Inside a robot vacuum's bin lid we need a deck that parts dusty air below from clean air above, and holds the filter cassette.

Datum: robot's axis at the floor; x rearward, z up.

- Lid, inside: front at x 60.5, sides y ±93, wings reaching about y ±122, rear arc radius 160.9. A latch box fills x over 138.7 within y ±22.8; ribs stand at y ±67 to ±74, x over 140.
- Bosses for 2.2 screws, faces at z 57.6: (147, ±32), (106, ±110), (67, ±80).
- Lid seal: foam, top at z 51.7; the deck's edge must press it.
- Cassette: 58 × 106, centre x 103, z 40.1 to 55.4. Front and rear each have a detent 12 wide at z 43.3, 1 proud, and a key 1.8 wide at y −30 and +30. Its top gasket, at z 54.6, wants 1.4.

It is rinsed, and the filter changed by hand. 100,000 yearly.

Water, dust and repeated bending of the filter's catches point to polypropylene, injection moulded.

The deck is 1.6 mm thick with its top on the bosses at z 57.6. Its underside at z 56.0 leaves the cassette's gasket the 1.4 mm it wants. A 1.4 mm skirt runs round the edge down to z 51.7, stiffens the deck and presses the lid's seal. The outline keeps 0.3 mm from the lid and steps round the latch box and ribs.

A wall surrounds the cassette with 0.3 mm of play, and the deck is open by 49 × 97 mm above it. At front and rear, slits free a tab 20 mm wide with a window for the detent. The tabs hang 5 mm below the rest of the wall, so fingers find and bend them. Slots beside them take the keys, so the cassette cannot go in upside down.

The bosses stand up to 220 mm apart and polypropylene's shrinkage varies, so the six screw holes are 2.8 mm for 2.2 mm screws.

The part in CadQuery (millimetres):

```python
"""Bin tray. The blue deck in the lid that parts dust from clean air and holds the filter."""

from math import cos, hypot, radians, sin, tan
import cadquery as cq

WALL = 2
THIN = 1.6
DRAFT = 1
RIB_DRAFT = 0.6
SMALL_COARSE = 2.8
BIN_X, BIN_Y, BIN_WING_X, BIN_ARC = 58.5, 95, 88.5, 50
BIN_R = 162.9
BIN_RIBS = (68, 73.5)
TRAY_Z, TRAY_TOP = 51.7, 57.6
TRAY_SCREWS = [(147, 32), (106, 110), (67, 80)]
FILTER_X, FILTER_L, FILTER_W, FILTER_Z = 103, 58, 106, 40.1
PACK_Z = FILTER_Z + 4.5
PACK_RIM = 4.5
DETENT_Z, DETENT_W, RELEASE_W, FILTER_KEY_Y = PACK_Z - 1.3, 12, 20, 30
LATCH_X = 141
LATCH_BOX_Y = 20.8


def polar(r, angle, x=0, y=0):
    return (x + r * cos(radians(angle)), y + r * sin(radians(angle)))


def pairs(places):
    """Each place on the left, then on the right."""
    return [(x, side * y) for x, y in places for side in (-1, 1)]


def whole(half):
    """An outline from its right half."""
    return [*half, *[(x, -y) for x, y in reversed(half) if y]]


BIN_TIP = polar(BIN_R, BIN_ARC)
WING_SLOPE = (BIN_TIP[0] - BIN_WING_X) / (BIN_TIP[1] - BIN_Y)


def wing_x(y):
    return BIN_WING_X + (y - BIN_Y) * WING_SLOPE


def level(z, x=0):
    return cq.Workplane("XY", origin=(x, 0, z))


def bin_block(inset, height):
    """The bin's plan as a solid: a box with two wings, out to the body's wall."""
    wing = lambda y: (wing_x(y) + inset * hypot(1, WING_SLOPE), y)
    wings = level(TRAY_Z).polyline(whole([(170, 130), wing(130), wing(80)])).close().extrude(height, taper=DRAFT)
    box = (
        level(TRAY_Z)
        .moveTo(BIN_X + inset, 0)
        .rect(170 - BIN_X - inset, 2 * (BIN_Y - inset), centered=(False, True))
        .extrude(height, taper=DRAFT)
    )
    r = BIN_R - inset
    wall = cq.Solid.makeCone(r, r - height * tan(radians(DRAFT)), height, cq.Vector(0, 0, TRAY_Z))
    return box.union(wings).intersect(cq.Workplane(obj=wall))


def tray_block(inset, height):
    """The tray's plan from TRAY_Z up, its sides leaning in by the draft."""
    lean = height * tan(radians(DRAFT))
    grow = inset + lean  # the notches are widest at the top
    top = TRAY_Z + height
    latch = (
        level(top)
        .moveTo(LATCH_X - 2.6 - grow, 0)
        .rect(40, 2 * (LATCH_BOX_Y + 2.3 + grow), centered=(False, True))
        .extrude(-height, taper=DRAFT)
    )
    ribs = (
        level(top)
        .pushPoints(pairs([(139 - grow, sum(BIN_RIBS) / 2)]))
        .rect(20, BIN_RIBS[1] - BIN_RIBS[0] + 2.2 + 2 * grow, centered=(False, True))
        .extrude(-height, taper=DRAFT)
    )
    return bin_block(WALL + 0.3 + inset, height).cut(latch).cut(ribs)


def filter_block(less, z0, z1, draft=0):
    """The filter's rounded outline at z0, narrowing toward z1."""
    outline = cq.Sketch().rect(FILTER_L - 2 * less, FILTER_W - 2 * less).vertices().fillet(max(4 - less, 1))
    return level(z0, FILTER_X).placeSketch(outline).extrude(z1 - z0, taper=draft)


under = TRAY_TOP - THIN
tray = (
    tray_block(0, TRAY_TOP - TRAY_Z)
    .edges()
    .filter(lambda edge: TRAY_Z + 1 < edge.Center().z < TRAY_TOP - 1)
    .fillet(0.8)  # clears the lid's round corners
)
tray = (
    tray.cut(tray_block(1.4, under - TRAY_Z))
    .union(filter_block(-1.7, under + 1, FILTER_Z, RIB_DRAFT))
    .cut(filter_block(-0.3, FILTER_Z - 1, under, RIB_DRAFT))
    .cut(filter_block(PACK_RIM, under - 1, TRAY_TOP + 1))
)

# Two release tabs with windows for the frame's detents, and two slots for its keys
length = FILTER_L + 6
slits = (
    level(FILTER_Z - 1, FILTER_X)
    .pushPoints(pairs([(0, RELEASE_W / 2 + 0.9)]))
    .rect(length, 1.8)
    .extrude(under - FILTER_Z + 1, taper=RIB_DRAFT)
)
sides = (
    level(FILTER_Z - 1, FILTER_X)
    .pushPoints(pairs([(0, (RELEASE_W / 2 + 1 + FILTER_W) / 2)]))
    .rect(length, FILTER_W - RELEASE_W / 2 - 1)
    .extrude(6)
)
windows = level(DETENT_Z, FILTER_X).rect(length, DETENT_W + 1).extrude(3.4)
keys = (
    level(FILTER_Z, FILTER_X)
    .pushPoints([(FILTER_L / 2 + 1, FILTER_KEY_Y), (-FILTER_L / 2 - 1, -FILTER_KEY_Y)])
    .rect(4, 3.2)
    .extrude(under - FILTER_Z, taper=RIB_DRAFT)
)
screws = level(under).pushPoints(pairs(TRAY_SCREWS)).circle(SMALL_COARSE / 2).extrude(THIN)

result = tray.cut(slits).cut(sides).cut(windows).cut(keys).cut(screws)
```
